A radio modem with a built-in aerial must sit high in a rover's metal box, just under its plastic lid.

1. The modem is 57 x 26 x 13 mm and weighs 25 g. Its long side lies fore and aft. A port takes a second aerial, outside the box, for long range.
2. The lid's underside is 114.5 mm above the tray, and a hand can dish it by 3 mm.
3. Metal on either side, about 70 mm from the middle, rises to 110.5 mm. The aerial should look over it and have no metal near.
4. The tray has two M4 threads, 56 mm to the left and right of the middle, reached only from above.
5. A circuit board and a computer leave 46 mm fore and aft. Leads must pass underneath.
6. The rover shakes on rough ground. One is needed.

Metal would spoil the aerial, and a single piece doesn't pay for a mould, so I print the stand in PETG.

The lid sets the height: 114.5 - 3 - 13 = 98.5 mm to the modem's underside. Its top then stands 1 mm above the metal beside it. The other 12 mm lie below the metal's edge, and with them most or all of the aerial inside: it looks up through the lid, but not freely over the metal. The lid allows no more height, so long range needs the second aerial outside the box.

The shape is a trestle with two 2.4 mm legs, open between them for the leads. The legs spread from 60 mm at the top to 96 mm at the foot, which steadies the modem against sideways shaking and keeps the space above both screws free for a driver. The feet are 3 mm thick. At 38 mm fore and aft, the stand fits the 46 mm gap.

I print it lying on its side. The beads then run along the legs, and bending doesn't pull the layers apart. Two ribs, 1.6 mm high, place the modem with 0.2 mm of play on each side, and adhesive holds it.

The part in CadQuery (millimetres):

```python
"""Aerial stand. Lifts the radio to the plastic lid, midway between the metal on either side. Two ribs place it.

The part stands on the tray at z = 0, with x fore and aft.
Names in _Z, AERIAL_TOP and STAND_TOP are heights in the rover, whose zero lies 44.5 mm above the tray.
"""

import cadquery as cq

CLEAR = {3: 3.4, 4: 4.5, 5: 5.5}  # clearance holes
BAR = 20
RAIL_Z = 56
WINDOW_Z, TOP_Z = RAIL_Z - BAR / 2, RAIL_Z + BAR / 2
GASKET_GAP = 4  # from the top of the metal on either side up to the lid
LID_Z = TOP_Z + GASKET_GAP
DECK_T = 1.5
DECK_Z = -WINDOW_Z + DECK_T
RADIO = (57, 26, 13)
AERIAL_TOP = LID_Z - 3  # the modem's top: 1 mm above the metal, and as low as the lid comes when a hand dishes it
STAND_W = 38
STAND_WALL = 2.4
STAND_EAR = 56
STAND_HEAD, STAND_FOOT, STAND_RIB, STAND_PLAY = 30, 48, 1.6, 0.2  # half the legs' spread above and below; the ribs beside the modem, and its play
STAND_TOP = AERIAL_TOP - RADIO[2]
EAR_T = 3

height, rib_at = STAND_TOP - DECK_Z, RADIO[1] / 2 + STAND_PLAY + STAND_RIB / 2
# where the leg's inner face meets the underside of the top
inner = STAND_HEAD - STAND_WALL + (STAND_FOOT - STAND_HEAD) * STAND_WALL / (height - EAR_T)

stand = (
    cq.Workplane("YZ")
    .polyline([
        (0, height - STAND_WALL),
        (inner, height - STAND_WALL),
        (STAND_FOOT - STAND_WALL, EAR_T),
        (STAND_FOOT - STAND_WALL, 0),
        (STAND_EAR + 6, 0),
        (STAND_EAR + 6, EAR_T),
        (STAND_FOOT, EAR_T),
        (STAND_HEAD, height),
        (rib_at + STAND_RIB / 2, height),
        (rib_at + STAND_RIB / 2, height + STAND_RIB),
        (rib_at - STAND_RIB / 2, height + STAND_RIB),
        (rib_at - STAND_RIB / 2, height),
        (0, height),
    ])
    .close()
    .extrude(STAND_W / 2, both=True)
    .mirror("XZ", union=True)
    .copyWorkplane(cq.Workplane("XY", origin=(0, 0, EAR_T)))
    .pushPoints([(0, -STAND_EAR), (0, STAND_EAR)])
    .hole(CLEAR[4])
)

result = stand
```
